A small disc is to hold a motor's rotor down in its bearings. It lies under the lower bearing, between the bearing's inner ring and the head of an M4 button-head screw that goes up into the shaft.

The inner ring has a 10 mm bore and is 13.8 mm across; the outer ring stands still and must not be touched. A circlip beside the disc leaves a free opening of about 17.6 mm. The shaft ends 0.5 mm above the bearing's face, so the disc has no support in the middle. The screw's head is 7.6 mm across and 2.2 mm high, and must not stand out of the base, which ends 4.5 mm below the bearing. The screw is tightened to about 1 kN, and the propeller adds up to 80 N. Moist air reaches it. 4,000 a year.

The disc bridges a 10 mm hole with a screw pulling in its middle, so bending sets its thickness. The head presses at about 6 mm across and the ring supports it at about 11.4 mm. Across its diameter, a 2 mm thick disc sees 1 kN × 2.7 mm / π / 6.1 mm³ = 140 MPa on average, and more at the edge of the hole. At 1 mm it would see four times that and dish.

Thicker is not free either: 2 mm plus the 2.2 mm head makes 4.2 mm of the 4.5 mm available.

The outside is 13.4 mm, inside the inner ring's 13.8 mm edge, so it turns clear of the outer ring and about 2 mm clear of the circlip. The hole is 4.2 mm and centres the disc on the M4 screw. The outer edges are broken by 0.3 mm.

It is turned from stainless 303 bar, which does not rust in damp air.

CAD program (CadQuery, mm):

```python
"""Retainer."""

import cadquery as cq

RACE_D = 13.4
RETAINER_T = 2


def make_spacer(outside, bore, length, edge=0.3):
    """A turned bush or washer with broken edges."""
    part = cq.Workplane("XY").circle(outside / 2).extrude(length)
    if length > 1:
        part = part.faces("<Z or >Z").edges().chamfer(edge)
    return part.cut(cq.Workplane("XY").circle(bore / 2).extrude(length))


RETAINER = (RACE_D, 4.2, RETAINER_T)

result = make_spacer(*RETAINER)
```
